On this hoist the rope leaves the drum through a slot in a curved steel plate, which travels along with the rope. One side of the plate is screwed down. The other has no screws and can spring outward when the rope rubs in the slot or the plate's lower tab pushes against its guide. Please design something to stiffen that free side.

The plate is 4 mm of S235, with its outer face at 153 mm radius about the drum axis. It spans 53.5 degrees between two tabs, which stand outward 8 mm beyond the ends of that arc. Measured along the drum from the slot's middle, the free strip runs from 8 to 28 mm. Near the upper end, stops pass 171 mm from the axis.

There is no load figure; stiffness counts. The place is dusty, with greased rope. 2000 a year.

The free strip is 20 mm wide and 4 mm thick, so its second moment of area is only 20 x 4³ / 12 = 107 mm⁴. A 10 mm round bar welded on top raises that to about 2540 mm⁴, some 24 times as much. A folded edge would also stiffen it, but on a curved plate the fold has to stretch as it is formed. A bar just bends.

It is S235, like the plate, and so welds to it easily. It is bent to a centre-line radius of 158 mm, which lays it on the plate's outer face along the whole 53.5 degrees, 148 mm of bar. It stops where the arc ends and so stays 8 mm clear of the tabs.

Its centre is 22 mm from the slot's middle. That puts it at the outer edge of the strip, 9 mm from the slot and out of the rope's way. Its crest is at 163 mm, 8 mm inside the stops. It is painted.

The part in build123d (millimetres):

```python
"""Outlet rib. It stiffens the side of the plate that has no screws."""

from build123d import *

GUIDE_R = 149
OUTLET_T = 4
OUTLET_ARC = (1, 54.5)
OUTLET_RIB_D = 10
OUTLET_RIB_AT = 22
OUTLET_RIB_R = GUIDE_R + OUTLET_T + OUTLET_RIB_D / 2

with BuildPart() as part:
    with BuildSketch(Plane.XZ.rotated((0, 0, OUTLET_ARC[0]))), Locations((OUTLET_RIB_R, OUTLET_RIB_AT)):
        Circle(OUTLET_RIB_D / 2)
    revolve(axis=Axis.Z, revolution_arc=OUTLET_ARC[1] - OUTLET_ARC[0])

result = part.part
```
